- Last stop of a robot's waist. A swinging steel dog comes to rest against it, and it passes the force to a cast lug.
- Datum: the lug's flat face, about 75 mm wide and 24 high above a machined bed.
- On the centre line the dog's flank stops 54.7 mm from the lug, at 9° to the lug's face. The dog is 20 mm thick and swings just above the bed.
- An M5 thread in the bed lies on the centre line, 9 mm from the lug.
- Normal worst case: 30 kN from the drive's peak torque, without lasting damage.
- Crash: about 4.8 kJ by estimate, taken within 36 mm of shortening. The part may then be scrap.
- Two per robot, one for each direction; 1,200 a year.

Two duties conflict: stay rigid at 30 kN, yet give way in a crash. A solid block would pass the crash on to the casting. A hollow section loaded along its length does both, so I saw it from S355 box, 40 × 20 mm with 4 mm walls.

Its area at the screw hole is about 344 mm², so 30 kN gives 87 MPa, far below yield. In a crash the walls fold. At an estimated 150 kN, 32 mm of folding absorbs 4.8 kJ, within the 36 mm allowed; this is to be tested.

One end is square to the lug. The other is mitred 9° to lie flat on the dog, so the load spreads over the section instead of one edge. The length is 54.7 mm on the centre line.

The 20 mm height matches the dog. One 5.5 mm hole takes the M5 screw, which only holds the piece in place.

CAD program (OpenSCAD, mm):

```openscad
// Dog buffer. z = 0 is the lug's face, and z runs toward the dog; the height lies along y, with y = 0 halfway up, 10 above the bed.

$fn = 96;

eps = 0.01;

CLEAR = 5.5;  // M5

DOG_SWING = 21;
DOG_HALF = 15;

// square to the dog in mid-stroke
width = 40;
height = 20;
wall = 4;
corner = 6;
BUFFER_ANGLE = 30;
BUFFER_ARM = 94;
BUFFER_BACK = 55;

BUFFER_MITRE = BUFFER_ANGLE - DOG_SWING;
BUFFER_SCREW = 9;
BUFFER_REACH = BUFFER_BACK + BUFFER_ARM * tan(BUFFER_MITRE) - DOG_HALF / cos(BUFFER_MITRE);

module rectangle_rounded(w, h, r) {
    offset(r = r)
        square([w - 2 * r, h - 2 * r], center = true);
}

difference() {
    linear_extrude(height = BUFFER_REACH + width / 2)
        difference() {
            rectangle_rounded(width, height, corner);
            rectangle_rounded(width - 2 * wall, height - 2 * wall, corner - wall);
        }

    // mitred end
    translate([0, 0, BUFFER_REACH])
        rotate([0, -BUFFER_MITRE, 0])
            translate([-width, -height, 0])
                cube([2 * width, 2 * height, width]);

    // screw hole, through both walls
    translate([0, 0, BUFFER_SCREW])
        rotate([90, 0, 0])
            cylinder(d = CLEAR, h = height + 2 * eps, center = true);
}
```
